This piece joins a vacuum ejector cartridge to its silencer and fixes both inside a gripper's aluminium body. We need 1,000 a year.

Measure from the cartridge's outlet face, along the flow. The cartridge is 15 mm in diameter, with a 1.5 mm O-ring in a 12.7 mm groove at −6 mm, and a G1/4 stud 9 mm long beyond the face. Its last suction windows end at −24.5 mm and must stay open. The silencer has the same 9 mm stud.

The body's bore is 20 H7. At +19.3 mm a 118° shoulder begins at 19.8 mm diameter and narrows to 18 mm. Supply air pushes the cartridge towards it with 47 N.

The space round the cartridge is at −60 kPa, and beyond this piece is exhaust air. They must stay apart. The cartridge's far end, about 118 mm upstream, has to find its own seat, so keep it near the axis. For service everything comes out together by a pull on the cartridge.

The thrust is small and the piece must slide, so I turn it from acetal. It is 38 mm long: 18 mm over the cartridge, clear of the windows, and 20 mm beyond its face. At 19.9 mm in a 20 mm bore, that length keeps the cartridge nearly straight.

A 15.1 mm socket takes the cartridge and squeezes its O-ring to 1.2 mm, a fifth. One G1/4 thread runs through the remaining 20 mm. The two 9 mm studs enter from opposite ends and leave 2 mm between them.

The outer O-ring, 16.5 × 2, sits in a 16.8 mm groove 7 mm beyond the socket's floor. Over the thread it leaves 1.8 mm of wall. Over the socket only 0.85 mm would remain.

The nose is a 118° cone from 19.5 to 17.6 mm that matches the shoulder. It bears on about 44 mm², so 47 N gives roughly 1 MPa. Nothing else locks it, so the whole unit pulls straight out.

The part in CadQuery (millimetres):

```python
"""Holder: z runs along the flow from the socket's open end, 18 mm upstream of the cartridge's outlet face."""

import math
import cadquery as cq

LEAD_IN, MOUTH_CHAMFER = 0.5, 0.3
G14_D = 13.16
POINT_ANGLE = 118  # twist drills
THICK_GROOVE_W = 2.7
HOLDER_D, HOLDER_L, SOCKET_D, SOCKET_L, SOCKET_LEAD_L = 19.9, 38, 15.1, 18, 1.4
HOLDER_GROOVE_D, HOLDER_GROOVE_Z = 16.8, 25  # O-ring 16.5 x 2
NOSE_D, NOSE_L, NOSE_END_D = 19.5, 3, 17.6  # its cone seats on the bore's shoulder and takes the nozzle's thrust, 47 N at 6 bar


def taper(d_large, d_small, angle):
    """Length of a cone of that included angle between two diameters."""
    return (d_large - d_small) / 2 / math.tan(math.radians(angle / 2))


def turned(points):
    """The solid of revolution about z of a half section, given as (diameter, z)."""
    return cq.Workplane("XZ").polyline([(d / 2, z) for d, z in points]).close().revolve(360, (0, 0), (0, 1))


def groove(d, root_d, z, width):
    """The four corners of a groove about z, in a half section that runs toward +z."""
    return [(d, z - width / 2), (root_d, z - width / 2), (root_d, z + width / 2), (d, z + width / 2)]


outside = [(HOLDER_D - 2 * MOUTH_CHAMFER, 0), (HOLDER_D, MOUTH_CHAMFER), *groove(HOLDER_D, HOLDER_GROOVE_D, HOLDER_GROOVE_Z, THICK_GROOVE_W),
           (HOLDER_D, HOLDER_L - NOSE_L), (NOSE_D, HOLDER_L - NOSE_L + LEAD_IN), (NOSE_D, HOLDER_L - taper(NOSE_D, NOSE_END_D, POINT_ANGLE)), (NOSE_END_D, HOLDER_L)]
inside = [(G14_D, HOLDER_L), (G14_D, SOCKET_L), (SOCKET_D, SOCKET_L), (SOCKET_D, SOCKET_LEAD_L), (SOCKET_D + 2 * LEAD_IN, 0)]

result = turned(outside + inside)
```
